The two rear legs of a spraying drone splay outward and want to spread on landing. We need a cross member that ties them together.

Each leg carries a clip with a flat ear and an M4 bolt through it. The bolts are 370.7 mm apart, and both ear faces lie in one plane, which stands nearly upright. There is room for 10 mm of your part beyond each bolt's centre before it meets the clip's ring. A flow meter, 40 mm across and 40 g, is strapped on top with a cable tie, 138 mm right of the middle.

Take the pull as that of a 3 g landing: 184 N up at each foot, 146 mm outboard of the leg's top, held by this part 262 mm below the top. It hangs in the spray and is rinsed daily. 400 a year.

The pull is 184 x 146/262 = 103 N. That is little, so stiffness in handling and simple ends matter more than strength.

I use one straight 14 x 1 mm tube with its ends pressed flat and pierced. It needs no welded lugs or end fittings. The metal is 6061 in the T4 temper, because T6 is more likely to crack when it is flattened.

The flats are 20 mm long, 2 mm thick and about 21 mm wide, both in one plane to match the ears. The 4.5 mm holes are 7 mm from the ends, inside the room given, and the tube is 384.7 mm long overall. Under the landing pull the tube sees 2.5 MPa, and the bolt bears on the flat at about 13 MPa.

The section stays round where the meter is strapped on. Pressing closes the ends, so a 2 mm hole through the tube, 164 mm each side of the middle, drains and vents the inside. Both are drilled after pressing, square to the bolts, so they stand nearly upright: water leaves at the underside, air comes in at the top, and the tube can be fitted either way up. Parallel to the bolts they would open to front and rear, and rinse water would stand about 4 mm deep in the tube.

The holes are halfway along the tapers, because the tube grows taller there as it is pressed, and its inside dips up to 3.7 mm lower than in the round part. Holes in the round part would leave that wet. Beyond the holes the inside still falls another 1.6 mm toward the flat, and less than a drop stays there at each end. At 164 mm the right one is also 5 mm clear of the meter, which would otherwise lie on its upper mouth.

The model, in CadQuery:

```python
"""Brace. A tube whose ends are pressed flat."""

import math
import cadquery as cq

ARM_Z = 434
CLEAR = {2.5: 2.9, 3: 3.4, 4: 4.5, 5: 5.5, 6: 6.4}  # clearance holes
PLATE_T = 3
PLATE_GAP = 38
DECK_Z = ARM_Z - PLATE_GAP / 2  # top of the lower plate
LEG_SPLAY = 20
LEG_RAKE = 8
LEG_TOP_Y = 50
SKID_X = 260
SKID_Z = 12
LEG_TOP_Z = DECK_Z - PLATE_T
BRACE_D, BRACE_WALL, BRACE_Z, BRACE_FLAT, BRACE_EYE = 14, 1, 150, 20, 7
BRACE_DRAIN_D, BRACE_DRAIN_X = 2, 164  # halfway along the taper, where the inside dips
CLIP_BOLT_X = 23


def sin(degrees):
    return math.sin(math.radians(degrees))


def cos(degrees):
    return math.cos(math.radians(degrees))


def tan(degrees):
    return math.tan(math.radians(degrees))


def leg_x(z):
    """How far the plane of a pair of legs stands out at height z."""
    return SKID_X - (z - SKID_Z) * tan(LEG_SPLAY)


def leg_plane(side, end):
    """At a leg's top: z runs down the leg, x outward, square to the pair of legs."""
    down = cq.Vector(side * sin(LEG_SPLAY), 0, -cos(LEG_SPLAY)) * cos(LEG_RAKE) + cq.Vector(0, end * sin(LEG_RAKE), 0)
    return cq.Plane((side * leg_x(LEG_TOP_Z), end * LEG_TOP_Y, LEG_TOP_Z), (side * cos(LEG_SPLAY), 0, sin(LEG_SPLAY)), down)


def clip_plane(side):
    """Where the brace meets a rear leg: z down the leg, x toward the other leg."""
    leg, inward = leg_plane(side, 1), cq.Vector(-side, 0, 0)
    across = (inward - leg.zDir * inward.dot(leg.zDir)).normalized()
    along = (LEG_TOP_Z + across.z * CLIP_BOLT_X - BRACE_Z) / -leg.zDir.z
    return cq.Plane(leg.origin + leg.zDir * along, across, leg.zDir)


BRACE_SPAN = 2 * clip_plane(1).toWorldCoords((CLIP_BOLT_X, 0, 0)).x
BRACE_L = BRACE_SPAN + 2 * BRACE_EYE

flat_w, blend = math.pi * (BRACE_D - BRACE_WALL) / 2 + BRACE_WALL, 1.2 * BRACE_D
flat_x = BRACE_L / 2 - BRACE_FLAT
round_x = flat_x - blend


def tube(inset):
    """Half the tube as a solid bar, round and then tapering to the flat."""
    round_size = (BRACE_D - 2 * inset + 0.02, BRACE_D - 2 * inset)
    flat_size = (flat_w - 2 * inset, max(2 * (BRACE_WALL - inset), 0.1))
    taper = (
        cq.Workplane("YZ", origin=(round_x, 0, 0))
        .slot2D(*round_size)
        .workplane(offset=blend)
        .slot2D(*flat_size)
        .loft(ruled=True)
    )
    return cq.Workplane("YZ").slot2D(*round_size).extrude(round_x).union(taper)


flat_end = cq.Workplane("YZ", origin=(flat_x, 0, 0)).slot2D(flat_w, 2 * BRACE_WALL).extrude(BRACE_FLAT)
eye = cq.Workplane("XY", origin=(BRACE_SPAN / 2, 0, 0)).circle(CLEAR[4] / 2).extrude(BRACE_D, both=True)
drain = (
    cq.Workplane("XZ", origin=(BRACE_DRAIN_X, 0, 0))
    .circle(BRACE_DRAIN_D / 2)
    .extrude(BRACE_D, both=True)  # nearly upright on the machine
)

half = tube(0).union(flat_end).cut(tube(BRACE_WALL)).cut(eye).cut(drain)

result = half.mirror("YZ", union=True)
```
